A floor robot looks ahead with infrared lamps and receivers on a curved circuit board, and needs a part that stops light leaking between them inside the bumper. Taking the robot's centre as datum, the board runs from radius 147 to 161 mm and 70° to each side; lamp and receiver stand on either side of the directions ±10, ±36, ±51 and ±67°, two dock receivers flank 0° and may each see only their own side, and 2.2 mm screws that hold the board stand at radius 158 mm, at ±5 and ±59°. The window's inner face is at radius 161.3 mm, a flat lead crosses 12 mm above the board, the bumper takes daily knocks, and 60,000 are needed a year.

Every lamp needs a wall between it and its receiver, and nothing may shine out behind. One comb does both: a curved back wall at radius 147 mm, with nine radial fins at 0° and the eight pair directions. The back wall runs to ±70°, where the board ends, and so reaches 7 mm past the last fins. If it stopped at ±68°, it would reach only 1.9 mm past them, and the lamp or receiver outside ±67° would have next to no wall behind it.

I mould it in black ABS, which blocks the light without paint. The walls are 1.3 mm thick at the foot and lean by 0.6° for release. They are 8.8 mm high, which leaves about 3 mm under the lead. The fins end at radius 160.3 mm, 1 mm short of the window, so a knock does not drive them into it.

The middle fin ends in a head 8 mm wide, which hides each dock receiver from the other side. Four lugs, 1.6 mm thick with 2.4 mm holes, go under the board's own screws, so the comb needs no fasteners of its own.

The model, in CadQuery:

```python
"""Eye baffle. A black comb on the bumper's board."""

import math
import cadquery as cq

DRAFT = 0.6
EYE_BOARD = (147, 161, 70)
EYE_POSTS = (5, -5, 59, -59)
EYE_POST_R = 158
EYE_PAIRS = (-67, -51, -36, -10, 10, 36, 51, 67)  # degrees round the bumper: the last on each side follows walls
BAFFLE_T, BAFFLE_H, BAFFLE_R, BAFFLE_LUG, BAFFLE_HEAD = 1.3, 8.8, 160.3, 1.6, 8


def rect(x0, x1, y0, y1):
    """An upright block that narrows on its way up by the draft angle."""
    return (
        cq.Workplane("XY")
        .center((x0 + x1) / 2, (y0 + y1) / 2)
        .rect(x1 - x0, y1 - y0)
        .extrude(BAFFLE_H, taper=DRAFT)
    )


def link(xa, ra, xb, rb):
    """Two circles on the x axis and the tangents between them, the first one farther out."""
    c = (ra - rb) / (xa - xb)
    s = math.sqrt(1 - c * c)
    return (
        cq.Workplane("XY")
        .moveTo(xa - ra * c, -ra * s)
        .threePointArc((xa + ra, 0), (xa - ra * c, ra * s))
        .lineTo(xb - rb * c, rb * s)
        .threePointArc((xb - rb, 0), (xb - rb * c, -rb * s))
        .close()
    )


def sector(inner, outer, half):
    """A piece of a drafted ring, so many degrees to each side of the x axis."""
    lean = BAFFLE_H * math.tan(math.radians(DRAFT))
    ring = (
        cq.Workplane("YZ")
        .polyline([(inner, 0), (outer, 0), (outer - lean, BAFFLE_H), (inner + lean, BAFFLE_H)])
        .close()
        .revolve(360, (0, 0, 0), (0, 1, 0))
    )
    wedge = (
        cq.Workplane("XY")
        .polyline([(0, 0), *(polar(2 * outer, a) for a in (-half, 0, half))])
        .close()
        .extrude(BAFFLE_H, taper=DRAFT)
    )
    return ring.intersect(wedge)


def polar(r, angle):
    return r * math.cos(math.radians(angle)), r * math.sin(math.radians(angle))


inner, half = EYE_BOARD[0], BAFFLE_T / 2

part = sector(inner, inner + BAFFLE_T, EYE_BOARD[2])  # to the board's ends, behind the outermost lamps and receivers too

fin = rect(inner + half, BAFFLE_R, -half, half)
for a in EYE_PAIRS:
    part = part.union(fin.rotate((0, 0, 0), (0, 0, 1), a))

# the middle fin ends inside its head
part = part.union(rect(inner + half, BAFFLE_R - half, -half, half))
part = part.union(rect(BAFFLE_R - BAFFLE_T, BAFFLE_R, -BAFFLE_HEAD / 2, BAFFLE_HEAD / 2))

lug = link(EYE_POST_R, 2.5, inner + 2, 1.8).extrude(BAFFLE_LUG)
for a in EYE_POSTS:
    part = part.union(lug.rotate((0, 0, 0), (0, 0, 1), a))

holes = (
    cq.Workplane("XY", origin=(0, 0, -1))
    .pushPoints([polar(EYE_POST_R, a) for a in EYE_POSTS])
    .circle(2.4 / 2)
    .extrude(4)
)

result = part.cut(holes)
```
